- Keeps a thin wheel bearing on its fixed ring and shields the running gap from sand.
- Datum: the wheel's mid-plane and axis, z outward.
- Fixed ring: 118.4 diameter up to z = 28.4, then a barb of 119.2 up to 28.8, tapering to 118 at z = 30.
- Bearing's inner race, which stands still: 120.65 to 126.45 diameter, outer face at z = 26.35.
- Outer race: turns, from 126.65 diameter, with the same face.
- Turning rim: its mouth is 132.55 in diameter at z = 27, wider further out.
- Side load when the vehicle skids: up to 196 N outward on the race.
- Goes on by hand, without screws.
- Sea water, sand. 240 a year.

Snapping over the barb needs a springy plastic that hardly swells in water, so the ring is acetal, turned from tube and finished from the back in soft jaws.

Its bore has a land of 118.5, which must stretch over the 119.2 barb: 0.7 / 118.5 = 0.6 per cent, easy for acetal. The land then sits behind the barb with 0.35 of overlap all round. A side load of 196 N presses on about 130 mm², only 1.5 MPa.

The back bears on the still race alone, up to a diameter of 124.65. Further out it steps back 0.6 to clear the turning race. The outside, 131.75, leaves 0.4 to the rim's mouth, narrow enough to keep coarse sand out. A chamfered bore at the front eases the edge.

CAD program (build123d, mm):

```python
"""Lip ring. Snaps over the duct's barb and holds the bearing's inner ring."""

from build123d import *

WHEEL_HALF = 30
RACE_IN, RACE_OUT, RACE_W, RACE_Z = 120.65 / 2, 133.35 / 2, 6.35, 20  # 4.75 inch thin section bearing
BARB_R, BARB = 59.2, 0.4  # barbs on duct and rim keep the bearing in


def section(points):
    """A half section of (radius, z) corners, to be revolved about z."""
    return Face(Wire.make_polygon([(r, 0, z) for r, z in points]))


def turned(outside, bore):
    """The half section between two runs of (radius, z), both listed from the bottom up."""
    return section(outside + bore[::-1])


LIP_BACK, LIP_FACE, LIP_IN = RACE_Z + RACE_W, WHEEL_HALF + 0.5, BARB_R + 0.05
LIP_OUTSIDE = [(RACE_IN + 2, LIP_BACK), (RACE_IN + 2.5, LIP_BACK + 0.6), (RACE_OUT - 0.8, LIP_BACK + 0.6), (RACE_OUT - 0.8, LIP_FACE - 1), (RACE_OUT - 1.8, LIP_FACE)]
LIP_BORE = [(LIP_IN + 0.5, LIP_BACK), (LIP_IN, LIP_BACK + 0.8), (LIP_IN, WHEEL_HALF - 1.65), (LIP_IN + BARB + 0.1, WHEEL_HALF - 1.65), (LIP_IN + BARB + 0.1, LIP_FACE - 1), (LIP_IN + 1.5, LIP_FACE)]

with BuildPart() as lip:
    revolve(turned(LIP_OUTSIDE, LIP_BORE), Axis.Z)

result = lip.part
```
